A small gearmotor lifts the mops of a floor robot; this part holds it down on an air duct. Datum: shaft axis at the motor's face, x toward the crank, z up.

The motor is 24 long, 12 wide and 10 high, and lies on two bars at z −5, the front one at x −5 to −3. Its wires leave at the rear. The crank's hub, 6.6 across, starts at x 2.2. Two posts for 2.2 screws end at (−12, ±10), z −3.

The crank is pressed down with 16 N at x 13. A moving beam straddles the motor: it leaves y ±8.35 and z 6.75 above it. Its flanges come down to z 1.2 behind x −7, and to z −2.75 ahead of that. 60,000 a year.

The crank's load tips the motor over its front bar: 16 N × 16 mm = 256 N mm. The screws lie 9 mm behind that edge, so the strap must hold 28 N, 14 N at each.

A hood in ABS does this from above. Its room is 24.2 by 12.2, so it locates the motor on all four sides. Its roof is drawn to press on the motor by 0.03, but this alone doesn't keep it from rattling: the motor's height, the room's depth and the posts' height over the bars vary by about 0.05 each, so the roof can stand 0.12 clear. A dab of two-part epoxy, 3 across, must go on the middle of the motor's can, at x −16, when the hood is fitted, to fill that gap. It must not be silicone, whose vapour fouls the motor's brushes, nor reach the gears, which lie open ahead of x −9. The hood comes out of a plain two-plate mould.

The beam leaves little space. Walls of 1.6 make the hood 15.4 wide, and a roof of 1.2 ends at z 6.2.

The ears are 1.6 thick and 6 long. They lie wholly behind x −7, under the higher part of the flanges, and the screw heads stay below z 1.2. Each ear bends with 14 N × 2.3 mm = 32 N mm, about 13 MPa.

Both end walls are open in the middle, one for the shaft and the other for the wires.

The part in OpenSCAD (millimetres):

```openscad
// Lift strap. A hood that holds the lift's gearmotor down on the duct; origin 47.25 under the shaft axis at the motor's face, x toward the crank.

$fn = 96;

FINE = 0.5;
PIN_GRIP = 0.03;
SMALL_CLEAR = 2.5;
LIFT = 10;
SAG = 1.5;                       // the pads rise by LIFT; they can sink by SAG, so that the floor and not the stop takes the springs' force
THROW = (LIFT + SAG) / 2;
CRANK_Z = 41.5 + THROW;
eps = 0.01;

top = CRANK_Z + 5;
ears = [for (side = [1, -1]) [-12, side * 10]];


module slab(x0, x1, y0, y1, r = 0) {
    offset(r = r) offset(delta = -r)
        translate([min(x0, x1), min(y0, y1)])
            square([abs(x1 - x0), abs(y1 - y0)]);
}

// A block from height z0 to z1, growing slimmer toward z1.
module drafted(x0, x1, y0, y1, z0, z1, draft) {
    size = [x1 - x0, y1 - y0];
    inset = 2 * (z1 - z0) * tan(draft);
    translate([(x0 + x1) / 2, (y0 + y1) / 2, z0])
        linear_extrude(z1 - z0, scale = [1 - inset / size[0], 1 - inset / size[1]])
            square(size, center = true);
}

difference() {
    union() {
        drafted(-25.7, 1.7, -7.7, 7.7, CRANK_Z - 3, top + 1.2, FINE);
        for (e = ears)
            translate([0, 0, CRANK_Z - 3])
                linear_extrude(1.6)
                    slab(e[0] - 3, e[0] + 3, 0, e[1] + sign(e[1]) * 2.2, 1);
    }
    drafted(-24.1, 0.1, -6.1, 6.1, CRANK_Z - 3 - eps, top - PIN_GRIP, FINE);
    drafted(-27, 3, -4.6, 4.6, CRANK_Z - 3 - eps, CRANK_Z + 2.6, FINE);
    for (e = ears)
        translate([e[0], e[1], CRANK_Z - 3 - eps])
            cylinder(d = SMALL_CLEAR, h = 3 + eps);
}
```
